The cap closes the rear end of a toy robot's dart launcher, a drum that is built from two half shells. Distances are along the drum's axis from its rear edge.

- The drum's mouth is 25 mm across.
- Inside it, from 1.55 to 2.95 in from the edge, is a groove 27.6 across. Above and below, the groove is only 25.8 high.
- The halves close round the cap and hold it without any other means.
- When a child pushes a dart home, its pointed tail, 4 across, comes to 2 from the edge. It must not touch the cap.
- The cap is in full view from behind, and should look like part of a machine.
- It must not turn or rattle out, and no finger may pull it off.

Make 100,000 a year.

Since the half shells close round it, the cap needs only a flange. This is 27.4 across and 1.3 thick, and fits the 1.4 groove. Flats 25.6 apart, above and below, match the lower parts of the groove and stop it turning. The neck is 24.8, 0.1 clear of the mouth all round.

The cap is a shallow cup, not a disc. Its inside lies about 4.5 mm behind the flange's inner face at the middle, which leaves over 3 mm behind the dart's tail.

ABS, injection moulded, gives sharp detail at no extra step. A stepped boss in the middle and four short bars, about 1.3 wide at the foot and 1 at the top, make the machine look. They stand at most 3.4 mm behind the drum's edge. The inside follows the outside, so the wall stays between 1.4 and about 2 mm and sink marks stay slight. Both sides draw along the axis, with the parting at the flange.

The model, in build123d:

```python
"""Drum cap, drawn along z from the inner face of its flange, 2.9 in from the drum's rear edge; z points rearward."""

import math
from build123d import *

DRAFT = 1.5  # outer faces, degrees
CUT = Mode.SUBTRACT


def slope(degrees):
    return math.tan(math.radians(degrees))


def rect(x0, x1, y0, y1):
    return [(x0, y0), (x1, y0), (x1, y1), (x0, y1)]


def inset(points, by):
    """The polygon, anticlockwise, with every side moved inward."""
    if sum(a[0] * b[1] - a[1] * b[0] for a, b in zip(points, points[1:] + points[:1])) < 0:
        points = points[::-1]
    out = []
    for a, b, c in zip(points[-1:] + points, points, points[1:] + points[:1]):
        u, v = (Vector(b) - Vector(a)).normalized(), (Vector(c) - Vector(b)).normalized()
        shift = Vector(-u.Y - v.Y, u.X + v.X) * (by / (1 + u.dot(v)))
        out.append((b[0] + shift.X, b[1] + shift.Y))
    return out


def outline(points, by, height, corner):
    """A closed wire, inset, at height(x, y). Its corners are blended over that length; a negative length draws it as one curve."""
    plain, spots = inset(points, 0), [Vector(x, y, height(x, y)) for x, y in inset(points, by)]
    if not corner:
        return Wire.make_polygon(spots)
    sides = [math.dist(a, b) for a, b in zip(plain, plain[1:] + plain[:1])]
    share, edges, knots, run = [min(abs(corner) / side, 0.5) for side in sides], [], [], [0]
    for k, here in enumerate(spots):
        before, after = spots[k - 1], spots[(k + 1) % len(spots)]
        edges.append(Edge.make_bezier(here + (before - here) * share[k - 1], here, here + (after - here) * share[k]))
        stretches = [(edges[-1], 0.9 * (share[k - 1] * sides[k - 1] + share[k] * sides[k]), 2)]
        if share[k] < 0.45 or corner > 0 and share[k] < 0.5:
            edges.append(Edge.make_line(here + (after - here) * share[k], after + (here - after) * share[k]))
            long = sides[k] * (1 - 2 * share[k])
            stretches.append((edges[-1], long, min(math.ceil(long / abs(corner) / 1.5), 6)))
        for edge, long, count in stretches:
            knots += [edge @ (i / count) for i in range(count)]
            run += [run[-1] + long * (i + 1) / count for i in range(count)]
    return Wire(edges if corner > 0 else [Edge.make_spline(knots, periodic=True, parameters=run)])


def tiers(points, levels, corner=0):
    """A solid through copies of one outline; levels are (z, inset)."""
    return Solid.make_loft([outline(points, by, lambda x, y: z, corner) for z, by in levels], ruled=True)


def prism(points, z0, z1, draft=DRAFT, corner=0, by=0):
    """The outline at z0, narrowing toward z1."""
    return tiers(points, [(z0, by), (z1, by + abs(z1 - z0) * slope(draft))], corner)


def turned(profile, x=0, y=0):
    """A solid of revolution about z through (radius, z) points."""
    section = Face(Wire.make_polygon([(r, 0, z) for r, z in profile]))
    return Solid.revolve(section, 360, Axis.Z).rotate(Axis.Z, 100).translate((x, y, 0))


def join(*shapes, mode=Mode.ADD):
    """Adds shapes to the piece that is being built, or cuts or keeps them."""
    add([s for shape in shapes for s in shape.solids()], mode=mode, clean=False)


DRUM_MOUTH = 12.4
DRUM_FLANGE = 13.7


def end_flats():
    return [prism(rect(-15, 15, s * (DRUM_MOUTH + 0.4), s * 16), -2, 3, 0) for s in (1, -1)]


r = DRUM_MOUTH
with BuildPart() as cap:
    join(turned([(r - 1.4, 0), (DRUM_FLANGE, 0), (DRUM_FLANGE, 1.3), (r, 1.3), (r - 0.1, 4), (r - 1.2, 5.2), (5.4, 5.4), (5, 6), (3.8, 6), (3.4, 5.4), (2.6, 5.4), (2.2, 6.2), (0, 6.3),
                 (0, 4.6), (1.6, 4.5), (2, 3.9), (r - 1.9, 3.8), (r - 1.5, 3.3)]))
    join(*[tiers(rect(5, 10.6, -0.7, 0.7), [(5, 0), (5.9, 0.2)]).rotate(Axis.Z, 90 * k) for k in range(4)])
    join(*end_flats(), mode=CUT)

result = cap.part
```
